The drive on a travelling saddle is covered by a hood of 2 mm sheet, 580 mm wide, whose top lies 325 mm above the saddle's deck with outer corners of 20 mm radius, and this piece closes its rear, just behind the deck's rear edge. Taking the deck's top and the hood's centre line as datum, a moving cable chain leaves to the rear between 5 and 105 mm to the right and 101 to 151 mm up, while a fixed rubber buffer that the deck strikes at the end of travel reaches 5 mm up. The hood must lift straight off with the chain in place and keep out dust and sparks; 200 a year.

The piece is a flat 2 mm DC01 sheet, laser cut, welded to the end of the hood and powder coated with it. Its outline follows the hood: 580 mm wide with 20 mm top corners.

Two things shape the lower edge.

- **Buffer:** the sheet stands behind the deck, so it would reach the buffer first. Its edge therefore ends 8 mm above the deck, 3 mm clear of the rubber.
- **Cable chain:** a closed window would trap the chain whenever the hood came off. The opening is a slot from the lower edge upward, 110 mm wide, and ends 156 mm above the deck. That leaves 5 mm on both sides and above the chain.

Alone, this piece lets in dust and sparks: the slot is open below the chain, 110 mm wide and 101 mm high from the deck, and so is the 8 mm gap under the rest of the edge. A guard of 2 mm sheet, screwed to the deck just inside this piece, will cover both, but the deck has none yet, and without it the hood does not keep them out. The guard is asked of the deck's designer: 574 mm wide and 20 mm high, rising to 70 mm over a width of 130 mm under the chain. It can't rise higher, because in the last 160 mm of travel to the rear the chain's loop reaches this piece, and the chain dips to 77 mm above the deck. The guard stands 1 mm in from the deck's rear edge, on a foot 15 mm wide that points inward and takes M5 screws. One of them is in line with the buffer, whose top 5 mm press on the guard too.

Strips of flame-resistant felt, 3 mm thick, close what is left round the chain. Those on this piece are glued to its outer face after coating. Beside the chain they run from the slot's top down to 60 mm above the deck and reach 5 mm past the edge. Above it one hangs 25 mm past the edge and lies on the chain, even where the chain's top dips by 17 mm. The guard's own strip, asked for with it, is glued to its inner face and stands 33 mm past its top; it folds inward when the chain dips. The guard stays on the deck and the felt on this piece slides up off the chain, so the hood still lifts off without unhooking cables.

The part in build123d (millimetres):

```python
"""Hood back.

x counts from the hood's centre line, y to the rear from the face that looks at the deck, and z from the floor: the deck's top is at z = 474.7.
"""

import math
from build123d import *

SKIN = 2
GRIND = 0.3
BLOCK_H, DECK_T = 40, 20
FEED_CHAIN, FEED_CHAIN_AT = (100, 50, 192, 1160, 1560), (55, 4860, 434)
TB_BEAM = (100, 200, 8)
TB_Z = 300
TB_TOP = TB_Z + TB_BEAM[1] / 2
TB_SEAT = (100, 15)
TB_SEAT_Z = TB_TOP + TB_SEAT[1] - GRIND
SLED_HALF = 288
SLED_Z = TB_SEAT_Z + BLOCK_H
HOOD_TOP = (925, 800)
X = Vector(1, 0, 0)
Y = Vector(0, 1, 0)
CUT = Mode.SUBTRACT


def outline(*points):
    """A face through corners (u, v), or (u, v, radius) where one is rounded."""
    corners, spans = [Vector(*p[:2]) for p in points], []
    for k, here in enumerate(corners):
        radius = points[k][2] if len(points[k]) > 2 else 0
        back, on = (corners[k - 1] - here).normalized(), (corners[(k + 1) % len(corners)] - here).normalized()
        half = math.radians(back.get_angle(on)) / 2
        leg = radius / math.tan(half)
        crown = here + (back + on).normalized() * (radius / math.sin(half) - radius) if radius else None
        spans.append((here + back * leg, crown, here + on * leg))
    edges = []
    for (start, crown, end), following in zip(spans, spans[1:] + spans[:1]):
        if crown is not None:
            edges.append(Edge.make_three_point_arc(start, crown, end))
        if (following[0] - end).length > 1e-6:
            edges.append(Edge.make_line(end, following[0]))
    face = Face(Wire(edges))
    return face if face.normal_at().Z > 0 else -face


def rect(u0, u1, v0, v1, r=0):
    return outline((u0, v0, r), (u1, v0, r), (u1, v1, r), (u0, v1, r))


def pad(w, h, u=0, v=0, r=0):
    return rect(u - w / 2, u + w / 2, v - h / 2, v + h / 2, r)


def sketch(axis, at, *faces):
    """Faces laid across an axis and facing along it. Across x, u and v are y and z; across y, x and z; across z, x and y."""
    plane = Plane.YZ.offset(at) if axis == X else Plane.XZ.offset(-at) if axis == Y else Plane.XY.offset(at)
    laid = [plane.location * f for face in faces for f in face.faces()]
    return [f if f.normal_at().dot(axis) > 0 else -f for f in laid]


SLED_TOP = SLED_Z + DECK_T


def arch(half, top, bottom, radius):
    """Up the right side, over the top and down the left."""
    return [(half, bottom), (half, top, radius), (-half, top, radius), (-half, bottom)]


with BuildPart() as part:
    extrude(sketch(Y, 0, outline(*arch(SLED_HALF + SKIN, HOOD_TOP[1], SLED_TOP + 8, 20))), SKIN)
    # Open below, so that the hood lifts off the chain; felt strips, glued on after coating, and a guard that the deck still lacks are to close it
    extrude(sketch(Y, 0, pad(FEED_CHAIN[0] + 10, 400, FEED_CHAIN_AT[0], FEED_CHAIN_AT[2] + FEED_CHAIN[2] - 195, 5)), SKIN, mode=CUT)

result = part.part
```
